This propeller drives the starboard side of a survey boat, clockwise for ahead when seen from astern. It also has to push astern.

The motor's rotor is outside its stator, and the propeller goes over it. From the rotor's aft face:
- rotor 35 mm across, reaching 25 mm forward
- two M3 threads at 10 mm radius, and two 4 mm water holes at the same radius, square to them
- a 7 mm shaft head, standing 2 mm proud in the middle
- fixed hub ahead, 40 mm across, ending 26 mm forward
- fixed tail cone behind, 40 mm across, starting 4.5 mm aft
- support arms ending 21 mm forward
- surrounding nozzle, 78 mm bore

Rated 0.5 N m at 3,600 rpm, 0.7 N m peak; thrust about 38 N. Harbour water with some grit. Fifty a year.

The nozzle allows a diameter of 76 mm with 1 mm at each tip. Three right-handed blades have a pitch of 74 mm, which at 60 turns a second is 4.4 m/s.

Each blade carries about 13 N. Acting 10 mm outside the hub, on a root some 21 mm wide and 3.2 mm thick, that gives about 6 MPa, which PA12 bears easily. Sintering makes twisted blades without a mould. They thin from 3.2 mm at the root to 1.7 mm at the tip, with elliptical sections that work both ways.

The hub is 40 mm across, in line with the fixed parts, and leaves gaps of 1 mm ahead and 1.5 mm behind. Its 35.3 mm bore slips over the rotor. A 3 mm end wall takes two countersunk M3 screws, clears the shaft head with an 8 mm hole, and continues both 4 mm water holes.

The part in FreeCAD (millimetres):

```python
"""Starboard propeller. z runs aft along its axis; the rotor's aft face lies at z = 40."""

import math
import FreeCAD as App
import Part
from FreeCAD import Vector

CLEAR = {3: 3.4, 3.5: 4, 4: 4.5, 5: 5.5, 6: 6.6}  # clearance holes
COUNTERSINK = 6.8  # for ISO 10642 M3
HUB_R = 20
STATOR_SPAN = (15, 32)
RING_D = 35
CAP_END = 40
SHAFT_HEAD_D = 7
CAP_SCREW_R, FLUSH_HOLE_D = 10, 4
PROPELLER_D, PROPELLER_PITCH, BLADES, BLADE_Z, PROPELLER_END = 76, 74, 3, 29, 43
BLADE_SECTIONS = [(17, 19, 3.4), (25, 25, 2.8), (32, 28, 2.2), (39, 24, 1.6)]  # radius, chord, thickness

ORIGIN, Z_AXIS = Vector(0, 0, 0), Vector(0, 0, 1)


def ring_of(radius, count, start=0):
    return [(radius * math.cos(a), radius * math.sin(a)) for a in (math.radians(start + 360 * k / count) for k in range(count))]


def half_section(*points):
    """A face of (radius, z) points, to be turned about z."""
    corners = [Vector(r, 0, z) for r, z in points]
    return Part.Face(Part.makePolygon(corners + corners[:1]))


hand = 1

sections = []
for r, chord, thick in BLADE_SECTIONS:
    a = hand * math.atan(PROPELLER_PITCH / (2 * math.pi * r))
    center = Vector(r, 0, BLADE_Z)
    along = Vector(0, math.cos(a), math.sin(a)) * (chord / 2)
    across = Vector(0, -math.sin(a), math.cos(a)) * (thick / 2)
    sections.append(Part.Wire(Part.Ellipse(center + along, center + across, center).toShape()))
blade = Part.makeLoft(sections, True, False, False, 8)
blade = blade.common(Part.makeCylinder(PROPELLER_D / 2, PROPELLER_END).rotated(ORIGIN, Z_AXIS, 180))

hub = Part.makeCylinder(HUB_R, PROPELLER_END - STATOR_SPAN[0], Vector(0, 0, STATOR_SPAN[0])).rotated(ORIGIN, Z_AXIS, 60)
screw = hub.multiFuse([blade.rotated(ORIGIN, Z_AXIS, 360 * k / BLADES) for k in range(BLADES)])

bore = RING_D / 2 + 0.15
screw = screw.cut(half_section((0, 0), (bore + 0.5, 0), (bore + 0.5, STATOR_SPAN[0]), (bore, STATOR_SPAN[0] + 0.5), (bore, CAP_END), (0, CAP_END)).revolve(ORIGIN, Z_AXIS, 360))

screw = screw.cut(Part.makeCylinder(SHAFT_HEAD_D / 2 + 0.5, PROPELLER_END))
for x, y in ring_of(CAP_SCREW_R, 2):
    screw = screw.cut(Part.makeCylinder(CLEAR[3] / 2, PROPELLER_END, Vector(x, y, 0)))
    # 90 degree countersink: as deep as its radius
    screw = screw.cut(Part.makeCone(0, COUNTERSINK / 2, COUNTERSINK / 2, Vector(x, y, PROPELLER_END - COUNTERSINK / 2)))
for x, y in ring_of(CAP_SCREW_R, 2, 90):
    screw = screw.cut(Part.makeCylinder(FLUSH_HOLE_D / 2, PROPELLER_END, Vector(x, y, 0)))

result = screw
Part.show(result)
```
